Please design the tie between a crash box and the lower support beneath it in a car's front module. Two go in each car, so 200,000 a year.

The datum is a point on the support's flat top, on its centre line. The support is a 44 mm square aluminium tube with 2.5 mm walls; its top is free from 60 mm behind the datum to 130 mm ahead, but for a radiator seat's upright flange about 40 mm ahead, which ends 7 mm inboard of the centre line. The crash box is an aluminium extrusion, also with 2.5 mm walls. Its flat inner side stands upright 1 mm outboard of the support's centre line. Its lower edge is 85 mm above the support at the datum and rises 4° toward the front. Behind the datum the body rail covers the box. Another panel's foot ends 125 mm above the support, and that is the ceiling.

Road shocks pull down with 600 N. Side loads go into the subframe through the support's rear end. The place is wet and salty.

The box's inner side stands almost over the support's centre line, so a flat plate can join them without a bend: it stands on the support and laps the side of the box. Its inner face is 3 mm inboard of the centre line, which leaves 4 mm to the radiator seat's flange, enough for a 3 mm weld. I blank it from 4 mm 5052-H32, which welds well to both extrusions and resists salt.

The front edge is 116 mm tall. There the plate laps the box by about 26 mm, and the lap runs from just ahead of the rail to 70 mm, with 9 mm left under the panel's foot. The foot is 115 mm long, from 45 mm behind the datum to 70 mm ahead, which gives a long weld against fore-and-aft tipping. Behind the lap the top edge drops away under the rail, with 30 mm radii.

At the neck, over 60 mm wide, 600 N gives under 3 MPa of plain tension. The lap sets the plate's middle 3.25 mm off the middle of the box's wall, which adds at most 600 × 3.25 / (60 × 4² / 6) = 12 MPa of bending. The 15 MPa together is far below the 65 MPa or so at which 5052 yields when a weld has softened it. A flat plate has no hand, so one blank serves both sides.

CAD program (CadQuery, mm):

```python
"""Hanger. Ties the lower support to the crash box.

From the datum, x runs toward the car's front and y runs up. z is the plate's thickness,
which in the car reaches from 3 mm inboard of the datum to 1 mm outboard.
"""

import cadquery as cq

HANGER_T = 4

# corners (x, y, radius)
corners = [(-45, 0, 2), (70, 0, 2), (70, 116, 6), (14, 112, 6), (6, 84, 30), (-45, 52, 30)]

hanger = cq.Workplane("XY").polyline([(x, y) for x, y, r in corners]).close().extrude(HANGER_T)
for x, y, r in corners:
    corner = cq.selectors.NearestToPointSelector((x, y, HANGER_T / 2))
    hanger = hanger.edges("|Z").edges(corner).fillet(r)

result = hanger
```
